- The middle of a small servo's case, 22 mm high between two covers of 40.2 × 20 mm. It holds the motor and takes away its heat, 2.9 W. Datum: lower face, middle of the case.
- Motor: can 17 mm across, from 1.6 to 18 mm, axis at x −9.9.
- Gear deck: 38.2 × 18 mm, corners cut by 5.1, underside at 18 mm. It must not shift.
- M1.6 screws into this part from above: (6.1, ±7.1), tips at 15.6 mm; (3.6, ±8), tips at 15.2 mm.
- Four M2 screws pass through at (±18, ±8).
- Controller board at 8.7 to 9.7 mm, beside the motor, centred near x 10; it wants all the area left.
- Bottom cover's lip: 37.4 × 17.2 mm, enters 1.3 mm.
- Seals outside deck and lip: cords of 0.6 mm above and 0.9 mm below, squeezed by a fifth.
- Outdoors, up to 40 °C. Frame opening 41 × 21 mm. Yearly need: 30,000.

Heat decides the material: aluminium spreads the motor's 2.9 W over the whole sleeve, which plastic would not. The section is the same along most of the height, so it is extruded and sawn, then pocketed at its ends and bored for the motor.

- The motor's bore is 17.2 mm, which leaves 0.1 mm a side for heat-conducting silicone and 1.4 mm of wall at the flanks.
- A 1.1 mm web parts the motor from the board's bay. The bay's outer walls are 1.2 mm.
- Corner lugs take the long screws; a rib on each side takes two M1.6 threads, 3.6 mm deep.
- The upper pocket is 4 mm deep and fits the deck with 0.03 mm a side; the deck's screws then hold it still.
- Seal recesses are 0.48 mm deep above and 0.72 mm below, a fifth less than their cords. They leave an edge of only 0.3 mm outside, which needs care in handling.
- Anodising protects it outdoors.

The part in CadQuery (millimetres):

```python
"""Sleeve. Its lower face lies at z = 6 here, so all heights are 6 mm more than in the brief."""

import math
import cadquery as cq

CASE_L, CASE_W, CASE_R = 40.2, 20, 1.3
SLEEVE_Z = 6
COVER_Z = 28
SLIP = 0.05  # play of a locating fit
MODULE = 0.4
SECOND_PINION_TEETH, THIRD_WHEEL_TEETH = 10, 35
THIRD_PINION_TEETH, OUTPUT_WHEEL_TEETH = 12, 43
END_FLOAT = 0.2
OUT_X = CASE_L / 2 - 10
MID_X = OUT_X - MODULE * (THIRD_PINION_TEETH + OUTPUT_WHEEL_TEETH) / 2
REAR_X = MID_X - MODULE * (SECOND_PINION_TEETH + THIRD_WHEEL_TEETH) / 2  # the motor's axis
DECK_Z = 24
TOP_SCREW_D = 1.6
CASE_SCREW_X, CASE_SCREW_Y, CASE_SCREW_HOLE = 18, 8, 2.2
TOP_SCREW_X = 3.6
TOP_SCREW_Y = 8
DECK_SCREW_X = 6.1
DECK_SCREW_Y = 7.1
RIB_THREAD_DEPTH, RIB_DRILL, RIB_DRILL_DEPTH = 3.6, 1.25, 4.8
CORNERS = [(sx * CASE_SCREW_X, sy * CASE_SCREW_Y) for sx in (-1, 1) for sy in (-1, 1)]
TOP_SCREWS = [(TOP_SCREW_X, side * TOP_SCREW_Y) for side in (-1, 1)]
DECK_SCREWS = [(DECK_SCREW_X, side * DECK_SCREW_Y) for side in (-1, 1)]
SLEEVE_WALL, LUG, RIB_R, BAY_R = 1.2, 5.9, 1.5, 1.4
MOTOR_SEAT_D, WEB = 17.2, 1.1  # the can is bonded in this bore with 0.1 of heat-conducting silicone, so the sleeve is its heat sink
DECK_PLAY, LIP_PLAY = 0.03, 0.1  # a side, in the pockets that are milled in the sleeve's ends
RECESS_W = 0.7  # both ends of the sleeve are recessed so far outside the deck's rim, and squeeze a cord by a fifth
RECESS_H = 0.48
GLAND_H = 0.72
RECESS_Z = COVER_Z - RECESS_H
COVER_WALL = 0.95
RIM_CORNER = 5.1
RIM_R = 2.5
LIP_H = 1.3
LIP_SET = 0.4
LIP_POCKET_H = LIP_H + END_FLOAT


def level(z):
    return cq.Workplane("XY", origin=(0, 0, z))


def bay_outline():
    """The sleeve's room beside the motor's seat, with a lug in each corner and on each side a rib for a top screw and a deck screw."""
    x, y = CASE_L / 2 - SLEEVE_WALL, CASE_W / 2 - SLEEVE_WALL
    web_r = MOTOR_SEAT_D / 2 + WEB
    web_x = REAR_X + math.sqrt(web_r**2 - y**2)  # where the web meets the side walls
    rib_y = DECK_SCREW_Y - RIB_R
    side = [
        (TOP_SCREW_X - RIB_R, y),
        (TOP_SCREW_X - RIB_R, rib_y),
        (DECK_SCREW_X + RIB_R, rib_y),
        (DECK_SCREW_X + RIB_R, y),
        (x - LUG, y),
        (x, y - LUG),
    ]
    outline = cq.Sketch().arc((web_x, y), (REAR_X + web_r, 0), (web_x, -y))
    for point in [(px, -py) for px, py in side] + side[::-1]:
        outline = outline.segment(point)
    return outline.close().assemble().vertices().fillet(BAY_R).reset()


def rim(z, height, grow=0):
    """The outside of the deck's rim, which passes inside the case screws."""
    return (
        level(z)
        .rect(CASE_L - 2 * (COVER_WALL + SLIP - grow), CASE_W - 2 * (COVER_WALL + SLIP - grow))
        .extrude(height)
        .edges("|Z")
        .chamfer(RIM_CORNER + (2 - math.sqrt(2)) * grow)  # the slanted sides move out by grow too
        .edges("|Z")
        .fillet(RIM_R + grow)
    )


# Motor seat, board bay, and in each end a pocket with a seal's recess; the case screws pass outside the seals
sleeve = (
    level(SLEEVE_Z)
    .rect(CASE_L, CASE_W)
    .extrude(COVER_Z - SLEEVE_Z)
    .edges("|Z")
    .fillet(CASE_R)
    .cut(level(SLEEVE_Z).placeSketch(bay_outline()).extrude(COVER_Z - SLEEVE_Z))
    .copyWorkplane(level(COVER_Z))
    .pushPoints([(REAR_X, 0)])
    .hole(MOTOR_SEAT_D)
    .cut(rim(SLEEVE_Z, LIP_POCKET_H, LIP_PLAY - LIP_SET))
    .cut(rim(SLEEVE_Z, GLAND_H, RECESS_W))
    .cut(rim(DECK_Z, COVER_Z - DECK_Z, DECK_PLAY))
    .cut(rim(RECESS_Z, RECESS_H, RECESS_W))
    .copyWorkplane(level(COVER_Z))
    .pushPoints(CORNERS)
    .hole(CASE_SCREW_HOLE)
    .copyWorkplane(level(DECK_Z))
    .pushPoints(TOP_SCREWS + DECK_SCREWS)
    .hole(TOP_SCREW_D, RIB_THREAD_DEPTH)
    .copyWorkplane(level(DECK_Z))
    .pushPoints(TOP_SCREWS + DECK_SCREWS)
    .hole(RIB_DRILL, RIB_DRILL_DEPTH)
)

result = sleeve
```
